- Shuts one slot of a needle-wound motor stator, and keeps the coils of two phases in that slot apart, in the iron and at the end turns.
- Radii from the motor's axis, in mm: slot mouth 2.6 wide from 19.6 to 20.5; tooth tips end at 20.5 beside the mouth, and their backs slope out to 21.6, where the slot is 6.0 wide; slot floor at 36.9 on the slot's centreline.
- A paper liner 0.25 thick covers the slot's walls.
- Measured along the slot's centreline, coils start at 21.9 by the slot's walls and at 22.4 beside the lane, 2.0 wide, that they leave between them.
- The stack is 50.5 long; up to 9.5 is free beyond each end.
- The rotor runs inside radius 19.6; nothing may reach it.
- Pushed in from one end after winding, then potted. Copper reaches 135 °C; the supply is 230 V.
- Twelve per motor, 120,000 a year.

A part that slides in lengthwise can have one section throughout. That makes it an extruded profile cut to length, in PPS-GF40 for the heat.

The section is a T. Its head is 4.9 wide and lies behind the tooth tips, so it can't fall through the 2.6 mouth toward the rotor. A nose 2.2 wide reaches into the mouth and ends at radius 20.1, 0.5 short of the bore.

The blade is 1.6 thick, which leaves 0.2 a side in the 2.0 lane for coils that bulge a little. It reaches radius 36.5, close to the lined floor, so no turn of one phase can touch the other.

Cut 66.5 long, the wedge stands 8 out at both ends. There it still parts the end turns where they leave the iron, and stays inside the 9.5 available.

The model, in build123d:

```python
"""Slot wedge."""

import math
from build123d import *

LAMINATIONS = 101
LAMINATION_T = 0.5
STATOR_BORE = 39.2
TOOTH_NECK = 21.6
SLOT_FLOOR = 36
SLOT_MOUTH = 2.6
TIP_T = 0.9
LINER_T = 0.25
COIL_FROM = 21.9
WEDGE_T, WEDGE_HEAD, WEDGE_OUT = 1.6, 4.9, 8
STACK_L = LAMINATIONS * LAMINATION_T


def both_halves(lower):
    """The corners of an outline that is symmetric about the x axis, from those of its lower half, listed outward."""
    return [*lower, *[(x, -y, *r) for x, y, *r in reversed(lower) if abs(y) > 1e-6]]


def outline(corners, plane=Plane.XY):
    """A sketch through corners (x, y) or (x, y, radius)."""
    with BuildSketch(plane) as sketch:
        Polygon(*[c[:2] for c in corners], align=None)
        for radius in sorted({c[2] for c in corners if len(c) > 2}):
            places = [c[:2] for c in corners if c[2:] == (radius,)]
            fillet([v for v in sketch.vertices() if any(math.dist((v.X, v.Y), p) < 1e-6 for p in places)], radius)
    return sketch.sketch


def wedge_corners():
    """Along the slot: nose in the mouth, head behind the tooth tips, blade between the two phases."""
    tip, nose = STATOR_BORE / 2 + TIP_T, SLOT_MOUTH / 2 - 0.2
    lower = [(tip - 0.4, -nose), (tip + LINER_T, -nose), (TOOTH_NECK, -WEDGE_HEAD / 2), (COIL_FROM + 0.1, -WEDGE_HEAD / 2),
             (COIL_FROM + 0.5, -WEDGE_T / 2), (SLOT_FLOOR + 0.5, -WEDGE_T / 2)]
    return both_halves(lower)


with BuildPart() as wedge:
    extrude(outline(wedge_corners()), amount=STACK_L + 2 * WEDGE_OUT)

result = wedge.part
```
